On a remote-controlled floor grinder the supply cable must be held up and away from the body, so the machine doesn't run over it. The cable runs through a steel ring at the end of the part we need. That part drops into an upright steel socket with a 21.7 mm bore, 210 mm deep, where an M6 wing screw clamps it 22 mm below the mouth; it has to lift out for transport. Hold the ring at least 150 mm to the side of the socket's axis and 120 mm above its mouth. Allow for a cable pull of 100 N. Outdoors and in wet dust, 300 a year.

One tube with one bend does the job: an upright that stands in the socket and a level arm that carries the ring. I choose 20 by 2 mm stainless tube, which slides into the 21.7 mm bore and can be polished instead of painted. Paint would soon be scraped off by the socket and the wing screw.

The upright is 353 mm from its foot to the arm's axis, so the arm lies 143 mm above the socket's mouth. The arm reaches 175 mm out. A pull of 100 N straight down at its end makes 17.5 N m, and the tube sees about 38 MPa. A cable that slants down and outward to the floor loads it more: its lever from the socket's mouth is up to 226 mm, which makes 22.6 N m and about 49 MPa. That is still only a quarter of the stress at which stainless tube yields.

The bend has a radius of 40 mm, twice the tube's diameter, which a normal bender makes without a wrinkle. The round foot lets the arm be turned to whichever side the cable comes from before the screw is tightened. The screw holds it there only against a light pull: tightened by hand to 2.5 N m it presses with some 2 kN, and friction then holds about 6 N m, or 35 N across the arm's end. Under the full 100 N from the side the arm swings round toward the cable, and the ring keeps its height and its distance from the socket's axis.

The model, in build123d:

```python
"""Mast. The origin is at the centre of its foot, on the socket's floor, 210 mm below the mouth; ROOF_Z (that floor) and MAST_Z (the arm's axis) are heights above the ground."""

from build123d import *

ROOF_Z = 790
MAST_Z = 1143
MAST_ARM = 175
MAST_R = 40
MAST_TUBE = (20, 2)


def bent_path(points, radius):
    with BuildLine() as path:
        FilletPolyline(*points, radius=radius)
    return path.wire()


def tube_along(path, d, wall=0):
    start = Plane(origin=path @ 0, z_dir=path % 0)
    sweep(Face(Wire.make_circle(d / 2, start), [Wire.make_circle(d / 2 - wall, start)] if wall else []), path)


def mast_points():
    return [Vector(0, 0, 0), Vector(0, 0, MAST_Z - ROOF_Z), Vector(MAST_ARM, 0, MAST_Z - ROOF_Z)]


with BuildPart() as mast:
    tube_along(bent_path(mast_points(), MAST_R), *MAST_TUBE)

result = mast.part
```
